- Job: a dummy disc that wafer robots, aligners and cassettes handle like a 150 mm wafer. It must bend in a crash, never splinter.
- Datum: disc centre, with the notch on +Y.
- Rim: 150 ±0.2 mm diameter at 20 °C. It slides into plastic slots at least 1.5 mm wide. It must also lie free in round pockets, at least 150.3 mm across for use up to 80 °C and 150.6 mm up to 150 °C.
- Notch: 1.00 to 1.25 mm deep from the rim, 89° to 95°. A 3 mm pin must rest on both flanks and clear the root.
- Back: seals on a vacuum blade anywhere clear of the edge and covers a centred 144 mm chuck, sometimes electrostatic.
- Limits: 0.6 to 0.9 mm thick, 45 g, 0.1 mm sag on two side ledges, each face flat within 0.25 mm lying free.
- Surroundings: 15 to 150 °C, high vacuum, oxygen plasma, cleanroom.
- Quantity: 2,000 a year; no dedicated press tooling.

The disc has to be tough, conducting and light, which points to aluminium. In 5052-H32 sheet, 0.8 mm thick, it weighs 37.7 g and sags about 0.05 mm. Steel at the 0.6 mm limit would weigh 84 g.

There are no holes, so the back can seal on a blade anywhere clear of the edge, and the chuck stays covered.

Heat makes the disc grow, by 0.46 mm across from 20 to 150 °C. The rim is therefore milled to ±0.03 mm. The largest disc then measures 150.24 mm at 80 °C and still lies free in a 150.3 mm pocket. At 150 °C it measures 150.49 mm and would jam there, so hotter work needs the 150.6 mm pocket.

The 90° notch is 1.1 mm deep with a 1.0 mm root radius. That is tighter than the pin's 1.5 mm, so the pin sits on the flanks with 0.21 mm free below it.

A 0.2 mm chamfer follows the rim and notch on both faces. It eases the disc into plastic slots and leaves a 0.4 mm land for the pin.

Without a press tool, a laser cuts an oversize blank. The blank is baked flat under load, because a vacuum plate would only hide its bow. Milling then finishes the rim, notch and chamfers. The metal stays bare, with no coating to flake or hold water.

The model, in build123d:

```python
"""Wafer. Back face on z = 0, notch toward +y, grain along x."""

from math import radians, sin, tan
from build123d import *

DIAMETER = 150.0  # SEMI M1 wafer, for 150 mm cassettes, pockets and chucks
THICKNESS = 0.8  # stock sheet, ordered +0/-0.05
EDGE_BREAK = 0.2  # 45 degrees on rim and notch, leaves a blunt land on the thinnest sheet
NOTCH_DEPTH = 1.1
NOTCH_ANGLE = 90.0  # SEMI M1: the 3 mm aligner pin bears on both flanks
NOTCH_ROOT_R = 1.0  # stays clear of the pin
RADIUS = DIAMETER / 2
NOTCH_HALF_ANGLE = radians(NOTCH_ANGLE / 2)
NOTCH_CENTRE_Y = RADIUS - NOTCH_DEPTH + NOTCH_ROOT_R
NOTCH_APEX_Y = NOTCH_CENTRE_Y - NOTCH_ROOT_R / sin(NOTCH_HALF_ANGLE)

vee_height = 2 * NOTCH_DEPTH
vee_half_width = vee_height * tan(NOTCH_HALF_ANGLE)
with BuildPart() as wafer:
    with BuildSketch() as outline:
        Circle(RADIUS)
        with Locations((0, NOTCH_APEX_Y)):
            Polygon((0, 0), (vee_half_width, vee_height), (-vee_half_width, vee_height),
                    align=None, mode=Mode.SUBTRACT)
        fillet(outline.vertices().sort_by_distance((0, NOTCH_APEX_Y))[0], NOTCH_ROOT_R)
    extrude(amount=THICKNESS)
    levels = wafer.edges().group_by(Axis.Z)
    chamfer(levels[0] + levels[-1], EDGE_BREAK)

result = wafer.part
```
